In a robot's wrist a tube drives a cross shaft at 90°, one to one. Your gear goes on the tube. Measure from the point where the axes cross, back along the tube. The mating gear has 26 teeth, module 2.5, 11 mm face. The tube is 25.01 mm outside, ends at 42 and has a 6 x 4 x 14 key, sunk 2.5, centred at 51. The inner ring of a 25 mm bearing waits at 60 and should set your gear's position. A 15 mm shaft runs on through the middle; your gear must hold its 15 x 32 x 9 bearing from 31 to 40. That shaft has a smaller gear in front: radius 24.3 at 20.7, 19 at 26, then 14 as far as 30. The housing's bore is 74 mm; from 58 to 60 a fixed ring narrows it to 42 mm. Peak torque 23 N m, reversing, in grease. 1,500 a year.

One to one means 26 teeth here too, on a 65 mm pitch circle. The tips are 68.5 mm across and clear the 74 mm bore. At the middle of the face the peak force is 23/0.0286 = 804 N, about 87 MPa at the tooth root, which case-hardened 16MnCr5 bears easily. The blank is turned and straight teeth are milled.

The teeth reach forward to 23.4 mm, where the smaller gear already turns. So the front is hollowed as a cone back to 31 mm, and the smaller gear nests inside it. Behind the cone a 32 mm seat, 9 deep, takes the inner shaft's bearing.

The 39 mm hub runs back to 60 mm, 1.5 mm clear of the fixed ring round its end. Its last millimetre is only 32 mm across, so it touches just the inner ring of the bearing that sets its position. The ground bore is 0.02 mm tight on the tube, and the keyway leaves 5.2 mm of hub over it.

CAD program (CadQuery, mm):

```python
"""Bend mitre gear."""

import math
import cadquery as cq

LEAD_IN = 0.5
SEAT_GRIP = 0.01  # M7, off a seat whose outer ring is pressed in, and off a mitre gear's bore on its shaft or tube
BACKLASH = 0.05  # of the module, off each wheel's teeth
PRESSURE_ANGLE = 20
KEY_W, KEY_H, KEY_SUNK = 6, 4, 2.5  # DIN 6885; the thin tubes take a smaller key of the low form


def polar(r, angle):
    return r * math.cos(math.radians(angle)), r * math.sin(math.radians(angle))


SPUR_MODULE, SPUR_SMALL, SPUR_LARGE = 2, 33, 49
SPUR_CENTRES = SPUR_MODULE * (SPUR_SMALL + SPUR_LARGE) // 2
CROSS_Y = -2 * SPUR_CENTRES  # the cross shafts, behind the wrist centre
ROLL_FACE_Y = -224  # the face of the 25 mm bearing that the hub rests on, behind the wrist centre
MODULE, COUNT, FACE, FRONT = 2.5, 26, 11, 31
BEND_PINION_END = CROSS_Y - ROLL_FACE_Y


def tooth_half_angle(module, count, r, pressure_angle=PRESSURE_ANGLE):
    """Half the angle, in degrees, that an involute tooth spans at radius r."""
    alpha = math.radians(pressure_angle)
    roll = math.acos(min(1, module * count / 2 * math.cos(alpha) / r))
    return math.degrees((math.pi / 2 - BACKLASH) / count + math.tan(alpha) - alpha - math.tan(roll) + roll)


def mitre_point(height, share=1.0):
    """(radius, z) on the back cone, height above the pitch cone; share draws it toward the apex."""
    r = MODULE * COUNT / 2
    return (r + height / math.sqrt(2)) * share, (r - height / math.sqrt(2)) * share


def mitre_flank():
    """Root, middle and tip of the +y flank of a tooth gap that lies on +x, at the heel (Tredgold's involute)."""
    count, points = COUNT * math.sqrt(2), []
    for height in (-1.2 * MODULE, 0, 1.1 * MODULE):
        r, z = mitre_point(height)
        angle = 180 / COUNT - tooth_half_angle(MODULE, count, MODULE * count / 2 + height) * math.sqrt(2)
        points.append(cq.Vector(*polar(r, angle), z))
    return points


def tooth_gap(toe):
    sections = []
    for share in (toe - 0.08, 1.04):
        right = [p * share for p in mitre_flank()]
        left = [cq.Vector(p.x, -p.y, p.z) for p in right]
        sections.append(cq.Wire.assembleEdges([
            cq.Edge.makeSpline(right, parameters=[0, 0.5, 1]),
            cq.Edge.makeLine(right[2], left[2]),
            cq.Edge.makeSpline(left[::-1], parameters=[0, 0.5, 1]),
            cq.Edge.makeLine(left[0], right[0]),
        ]))
    return cq.Solid.makeLoft(sections, True)


toe = 1 - FACE / (MODULE * COUNT / math.sqrt(2))
tip_r, tip_z = mitre_point(MODULE, toe)
heel_r, heel_z = mitre_point(-2 * MODULE)
seat_r, bore_r = (32 - SEAT_GRIP) / 2, (25 - SEAT_GRIP) / 2
seat_z = FRONT + 9

outside = [
    (tip_r, tip_z),
    mitre_point(MODULE),
    (heel_r, heel_z),
    (19.5, heel_z),
    (19.5, BEND_PINION_END - 1),
    (16, BEND_PINION_END - 1),
    (16, BEND_PINION_END),
]
inside = [
    (bore_r + LEAD_IN, BEND_PINION_END),
    (bore_r, BEND_PINION_END - LEAD_IN),
    (bore_r, seat_z + LEAD_IN),
    (bore_r + LEAD_IN, seat_z),
    (seat_r, seat_z),
    (seat_r, FRONT + LEAD_IN),
    (seat_r + LEAD_IN, FRONT),
    (tip_r - (FRONT - tip_z), FRONT),
]
blank = cq.Workplane("XZ").polyline(outside + inside).close().revolve(360, (0, 0, 0), (0, 1, 0))

gap = tooth_gap(toe)
gaps = (
    cq.Workplane("XY")
    .polarArray(0, 180 / COUNT, 360, COUNT)
    .eachpoint(lambda loc: gap.moved(loc), True)
)

# From the axis to the keyway's floor.
keyway_depth = 25 / 2 + KEY_H - KEY_SUNK + 0.3
keyway = (
    cq.Workplane("XY", origin=(0, 0, seat_z))
    .box(keyway_depth, KEY_W, BEND_PINION_END - seat_z, centered=(False, True, False))
)

result = blank.cut(gaps).cut(keyway)
```
